Part: the rear access panel on the turning head of a painting robot.

It closes an opening of 370 × 145 mm in an iron casting. The machined face round that is 516 mm long and 212 mm high in the middle, with 30 mm corners; its top and bottom edges fall away by 1.5° from the middle, which leaves about 200 mm at the corners. From its centre, M6 holes are tapped at (±243, 0), (±243, ±69) and (±110, ±91) mm. The gasket is 1.5 mm rubber, squeezed to 1.2 mm.

The room behind it is purged at up to 5 kPa and has to stay tight, because the pressure keeps solvent vapour away from the motors. People take the panel off by hand for service, and it gets overspray and thinner. We make 150 robots a year, each with one panel.

Tightness decides the thickness and the number of screws, since the plate must carry the squeeze between them. The panel is 6 mm thick. The air alone, 0.005 N/mm² over 370 × 145 mm, is 270 N and bows it by no more than about 0.1 mm between the screws. The rubber pushes far harder: squeezed by a fifth, it gives about 1 N/mm², or 65 N per mm of length from the top and bottom strips together. With screws in the casting's ten holes alone, those at top and bottom would be up to 220 mm apart. Held at them, the 212 × 6 mm section (3800 mm⁴, 70 000 N/mm²) would bow by 65 × 220⁴ / (384 × 70 000 × 3800) = 1.5 mm, five times the 0.3 mm of squeeze. The gasket would be slack midway between those screws, and the panel would not stay tight there. The 135 mm gaps toward the corners would be too wide as well, because the rubber beside the opening, 73 mm wide, pushes there with up to 200 N per mm. The panel therefore has six more M6 screws, at (0, ±91) and (±175, ±87) mm. The widest gap is 110 mm and bows by 65 × 110⁴ / (384 × 70 000 × 3800) = 0.1 mm. The gaps at the corners are 70 mm; with the outer end free to tilt, they bow by 200 × 70⁴ / (185 × 70 000 × 3800) = 0.1 mm. Both leave the gasket squeezed. The casting's designer is asked for six more M6 holes at these places, tapped 15 mm deep like the other ten, and the gasket's designer for six more 6.6 mm holes. The gasket between the widest-spaced screws is still to be leak-tested.

It is a flat plate of 5052-H32, laser cut with its sixteen 6.6 mm holes. A flat plate needs no mould or bending, and it wipes clean. The outline matches the machined face.

At over half a metre long the panel is too large to tumble, and hands will grip its rim. Both edges are therefore broken by a 0.4 mm chamfer on the mill before painting.

The model, in FreeCAD:

```python
"""Head panel, drawn in its place on the robot: X forward from axis 1, Z up from the foot.

The centre of the machined face is at (-304, 0, 724); the panel lies behind it, from x = -305.2 to -311.2.
"""

import FreeCAD as App
import Part
from FreeCAD import Vector
from math import radians, tan

DRAFT = 1.5
EDGE = 0.4
GASKET_GAP = 1.2
CLEARANCE = 6.6  # ISO 273
FACE = -304
THICK = 6


def grid(us, vs):
    return [(u, v) for u in us for v in vs]


def oblong(x, u0, u1, v0, v1, r, ridge_u):
    """A rounded rectangle. Where a mould parts across it, at u = ridge_u, its sides fall away from there."""
    slope = tan(radians(DRAFT))
    right, left = slope * (u1 - r - ridge_u), slope * (ridge_u - u0 - r)
    centres = [Vector(x, u, v) for u, v in (
        (u1 - r, v0 + r + right), (u1 - r, v1 - r - right), (ridge_u, v1 - r),
        (u0 + r, v1 - r - left), (u0 + r, v0 + r + left), (ridge_u, v0 + r))]

    # outward normal of the side that leaves each corner
    normals = []
    for a, b in zip(centres, centres[1:] + centres[:1]):
        normals.append((b - a).cross(Vector(1, 0, 0)).normalize())

    arcs = []
    for i, centre in enumerate(centres):
        before, after = normals[i - 1], normals[i]
        middle = (before + after).normalize()
        arcs.append((centre + before * r, centre + middle * r, centre + after * r))

    edges = []
    for a, b in zip(arcs, arcs[1:] + arcs[:1]):
        edges += [Part.Arc(*a).toShape(), Part.makeLine(a[2], b[0])]
    return Part.Wire(edges)


inner = FACE - GASKET_GAP
rim = oblong(inner, -258, 258, 618, 830, 30, ridge_u=0)
panel = Part.Face(rim).extrude(Vector(-THICK, 0, 0))

# both edges of the rim; the edges across the thickness have their centres halfway
middle = inner - THICK / 2
panel = panel.makeChamfer(EDGE, [e for e in panel.Edges if abs(e.CenterOfMass.x - middle) > 1])

spots = (grid((-243, 243), (655, 724, 793))
         + grid((-175, 175), (637, 811)) + grid((-110, 0, 110), (633, 815)))  # no gap over 110, so that the gasket stays squeezed
holes = [Part.makeCylinder(CLEARANCE / 2, THICK + 2, Vector(inner + 1, y, z), Vector(-1, 0, 0)) for y, z in spots]

result = panel.cut(holes)
Part.show(result)
```
